I need something to carry the current sensors' wires across the front of our breaker's three poles. The wires form a bundle about 7 mm thick, in 600 V insulation, held with cable ties at 44 mm spacing.

Take the panel's front face and bottom edge as datum. The support runs level, 150 in front and 118 up, between two mild steel side plates whose inner faces are 310 apart. The carriage they belong to is plated as a whole once it is complete. The nearest live metal is a row of bolt heads, 110 in front of the panel with their tops at 75. Keep at least 8 mm of air to it. Fitters will grab the support, so allow 100 N at mid-span. The wires must never chafe. 400 a year.

The wires set the shape. A folded strip would have edges under the ties, so I use plain round bar with no holes, and the ties go right round it.

Bright mild steel bar, 8 mm in diameter, is sawn to 310 so that it just fills the gap. It welds to the side plates at both ends and is plated with them. With its ends built in, 100 N at the middle gives 100 x 310 / 8 = 3.9 N m, or 77 MPa, and bends it about 0.4 mm. That is stiff enough for a handhold nobody should use.

The bar passes about 50 mm from the bolt heads, well over the 8 mm asked for. Sawing is the only operation before welding.

CAD program (FreeCAD, mm):

```python
"""Tie bar. Welded between the side plates, it carries the sensors' wires across the three poles, clear of their copper; being round, it has no edge to chafe them.

Its origin is in the middle of its axis, 150 in front of the panel's front face and 118 above the panel's bottom edge; y runs along the bar."""

import FreeCAD as App
import Part
from FreeCAD import Vector

PLATE = 4
HALF_W = 159
TIE_BAR_D = 8
TIE_BAR_L = 2 * (HALF_W - PLATE)

result = Part.makeCylinder(TIE_BAR_D / 2, TIE_BAR_L, Vector(0, -TIE_BAR_L / 2, 0), Vector(0, 1, 0))
Part.show(result)
```
